Two of these carry a 5.1 kg electric motor, one along each side; a single design must serve left and right. Heights are from the base, other positions from the midpoint between the foot's two base bolts.

- Base: 7 mm bolt holes, 80 mm apart along the shaft.
- Motor housing: flat bosses 18 mm up, with M5 threads 8.7 mm deep, 16.5 mm inward and 17.5 mm either side of the midpoint.
- Shaft axis: 63 mm up, at most 0.5 mm low and never high.
- Room: cooling fins stand 24.2 mm inward at 6.5 mm height, 23.8 mm at 18 mm. The fan cowl starts 51 mm along. Outward, 20 mm is free.
- Load at the front bolt, from 300 N belt pull and 2.7 N·m: with the pull vertical, 300 × 131.5/80/2 + 2,700/100/2 = 260 N up or down; with it horizontal, 247 N sideways together with 300 × 63/100/2 + 2,700/100/2 = 108 N up or down.
- Damp, dusty rooms.
- 40,000 a year.

The foot bridges 18 mm between base and housing, and its height sets the shaft axis. At 40,000 a year it is die cast in A380, with the sole milled flat afterwards. It is drawn at 18.0 mm, the top of the allowed band, so the milling must aim low.

It is symmetrical about its middle, so turning it round makes the other side's foot. The middle 60 mm is relieved by 1 mm. The foot therefore stands only on its two toes, directly under the base bolts. The front toe passes 260 N into walls only 1.8 mm thick, so it needs a load test.

The underside is hollow, with 1.8 mm walls and a cross rib, which avoids a thick lump in the casting. The M5 screws go up from below through a 4.9 mm seat; head and lock washer take 6.6 mm of the 13.1 mm depth and stay clear of the base. The bolt slots are 7 × 10 mm, giving 1.5 mm of adjustment each way across the motor.

CAD program (CadQuery, mm):

```python
"""Foot."""

import cadquery as cq

AXIS_H = 63
FOOT_A = 100
FOOT_B = 80
FOOT_K = 7
DRAFT = 2
CLEAR = {3: 3.4, 4: 4.5, 5: 5.5}
BOSS_FACE = 45
BOSS_OFFSET = 33.5
BOSS_PITCH = 35
FOOT_H = AXIS_H - BOSS_FACE
FOOT_L, TOE_H, TOE_OUT, TOE_IN, FOOT_SLOT, FOOT_ARCH = 100, 7, 10, 12, 10, 1
WEDGE_L, WEDGE_IN, FOOT_WALL, FOOT_SEAT = 60, 23.8, 1.8, 4.9
FOOT_SCREWS = [(side * BOSS_PITCH / 2, FOOT_A / 2 - BOSS_OFFSET) for side in (-1, 1)]


def foot_body():
    """A foot as cast. The origin lies on the sole between the bolt slots; the motor is toward +y."""
    slope = cq.Workplane(
        cq.Plane(origin=(0, 0, FOOT_H), xDir=(1, 0, 0), normal=(0, FOOT_H - TOE_H, 0.5 - TOE_OUT))
    )
    wedge_y = (WEDGE_IN - TOE_OUT) / 2
    wedge = (
        cq.Workplane("XY", origin=(0, wedge_y, 0))
        .rect(WEDGE_L, WEDGE_IN + TOE_OUT)
        .extrude(FOOT_H, taper=DRAFT)
        .intersect(slope.rect(2 * FOOT_L, 2 * FOOT_L).extrude(FOOT_L))
    )
    toes = (
        cq.Workplane("XY", origin=(0, (TOE_IN - TOE_OUT) / 2, 0))
        .placeSketch(cq.Sketch().rect(FOOT_L, TOE_IN + TOE_OUT).vertices().fillet(1.5))
        .extrude(TOE_H, taper=DRAFT)
    )
    # gussets along the inner edge of the toes
    gussets = (
        cq.Workplane("XY", origin=(0, TOE_IN - 2, TOE_H))
        .rect(WEDGE_L + 26, 2.6)
        .workplane(offset=FOOT_H - 1 - TOE_H)
        .rect(WEDGE_L - 3, 1.8)
        .loft()
    )
    # hollow underside with a cross rib
    hollow = (
        cq.Workplane("XY", origin=((WEDGE_L - FOOT_WALL) / 4, wedge_y, 0))
        .placeSketch(
            cq.Sketch()
            .rect((WEDGE_L - 3 * FOOT_WALL) / 2, WEDGE_IN + TOE_OUT - 2 * FOOT_WALL)
            .vertices()
            .fillet(2)
        )
        .extrude(FOOT_H - FOOT_SEAT, taper=DRAFT)
        .intersect(
            cq.Workplane(slope.plane)
            .workplane(offset=1.5 * FOOT_WALL)
            .rect(2 * FOOT_L, 2 * FOOT_L)
            .extrude(FOOT_L)
        )
        .edges(">Z")
        .fillet(0.6)
    )
    slots = (
        cq.Workplane("XY")
        .pushPoints([(-FOOT_B / 2, 0), (FOOT_B / 2, 0)])
        .slot2D(FOOT_SLOT, FOOT_K, 90)
        .extrude(TOE_H, taper=-3)
    )
    return (
        wedge.union(toes)
        .union(gussets)
        .cut(hollow)
        .cut(hollow.mirror("YZ"))
        .cut(slots)
        .cut(cq.Workplane("XY").box(WEDGE_L, 2 * WEDGE_IN, 2 * FOOT_ARCH))  # it stands on its toes only
    )


result = (
    foot_body()
    .faces(">Z")
    .workplane(origin=(0, 0, 0))
    .pushPoints(FOOT_SCREWS)
    .hole(CLEAR[5])
)
```
